At the lower end of a welding robot's hollow wrist, this part holds the bearing and seal of the turning tool flange. Measured down from the wrist's lower face, the ball bearing (55 x 72 x 9) sits from 7 to 16 mm and the shaft seal (60 x 72 x 7) from 19 to 26; the tool flange, 74 across, begins at 29. Above the bearing turns a gear's hub, 66 across, which reaches down to 6. The wrist is 96 mm across, with a 78 mm bore and six M4 threads on an 87 mm circle, and it swings between fork arms 102 apart. The bearing carries about 240 N sideways at rest and takes knocks from below. Grease must stay in and dust out. A 5 mm gauge pin marks the joint's zero against the flange. Sixty a year.

Bearing and seal share an outside diameter of 72 mm, so one bore takes both and is cut in one pass. It is 71.98 mm, a light press fit, and ends at a shoulder 7 mm below the joint. Knocks from below go through the bearing into that shoulder.

A spigot, 77.97 mm across and 5 long, centres the cap in the wrist's bore. A groove in it holds an O-ring that keeps the grease in.

Outside, the cap continues the wrist's 96 mm, which leaves 3 mm to each fork arm. Six 4.5 mm holes run right through its length, with 5 mm of wall to the bearing's bore. At 27 mm high it stops 2 mm short of the flange. A reamed blind hole in the side, between two screws, takes the gauge pin.

Aluminium 6061 is light at the arm's far end. The cap is turned from hollow bar, drilled and reamed, then powder-coated on its round outside only, with the pin hole plugged and all else masked: a coat some 0.08 mm thick would keep the bearing out of its bore and the spigot out of the wrist.

The part in CadQuery (millimetres):

```python
"""Wrist cap. z runs up from the wrist's centre; the wrist's lower face is at z = -58."""

import cadquery as cq

CLEAR = {3: 3.4, 4: 4.5, 5: 5.5, 6: 6.6, 8: 9, 10: 11, 12: 13.5, 16: 17.5}
LEAD_IN = 0.8
PRESS = 0.02  # the bearing's seat is so much smaller than its ring
GROOVES = {1.5: (2, 1.2), 2: (2.6, 1.6), 2.5: (3.3, 2)}  # by an O-ring's cord: width and depth, for a squeeze of a fifth
ZERO_PIN = 5
ZERO_DEPTH = 5
WRIST_D = 96
WRIST_Z = (-58, 44)
WRIST_ROOM_D = 78
RING_BEARING = (55, 72, 9)
CAP_Z = -85
CAP_PCD = 87
CAP_BOLTS = 6
LOWER_BEARING_Z = -74


def pin_hole(d, mouth, floor, z):
    """A blind reamed hole along y; it ends in the drill's point."""
    point = 0.3 * d if floor > mouth else -0.3 * d
    return (
        cq.Workplane("XY", origin=(0, 0, z))
        .polyline([(0, mouth), (d / 2, mouth), (d / 2, floor), (0, floor + point)])
        .close()
        .revolve(360, (0, 0), (0, 1))
    )


def groove(d, z, cord):
    """For an O-ring round a spigot."""
    width, depth = GROOVES[cord]
    return (
        cq.Workplane("XY", origin=(0, 0, z - width / 2))
        .circle((d + 1) / 2)
        .circle(d / 2 - depth)
        .extrude(width)
    )


RING_SEAT = RING_BEARING[1] - PRESS
CAP_SEAL_Z = WRIST_Z[0] + 2.5

top, shoulder, outside = WRIST_Z[0], LOWER_BEARING_Z + RING_BEARING[2], RING_BEARING[1]
seat_r, wrist_r, spigot_r, lip_r = RING_SEAT / 2, WRIST_D / 2, (WRIST_ROOM_D - 0.03) / 2, (outside - 4) / 2

cap = (
    cq.Workplane("XZ")
    .polyline([
        (seat_r, CAP_Z + LEAD_IN),
        (seat_r + LEAD_IN, CAP_Z),
        (wrist_r - 1, CAP_Z),
        (wrist_r, CAP_Z + 1),
        (wrist_r, top - 0.5),
        (wrist_r - 0.5, top),
        (spigot_r, top),
        (spigot_r, top + 5 - LEAD_IN),
        (spigot_r - LEAD_IN, top + 5),
        (lip_r, top + 5),
        (lip_r, shoulder),
        (seat_r, shoulder),
    ])
    .close()
    .revolve(360, (0, 0), (0, 1))
)
screws = (
    cq.Workplane("XY", origin=(0, 0, CAP_Z))
    .polarArray(CAP_PCD / 2, 0, 360, CAP_BOLTS)
    .circle(CLEAR[4] / 2)
    .extrude(top - CAP_Z)
)
cap = (
    cap.cut(screws)
    .cut(pin_hole(ZERO_PIN, -WRIST_D / 2, -WRIST_D / 2 + ZERO_DEPTH, CAP_Z + ZERO_PIN))
    .cut(groove(WRIST_ROOM_D, CAP_SEAL_Z, 1.5))
)

result = cap
```
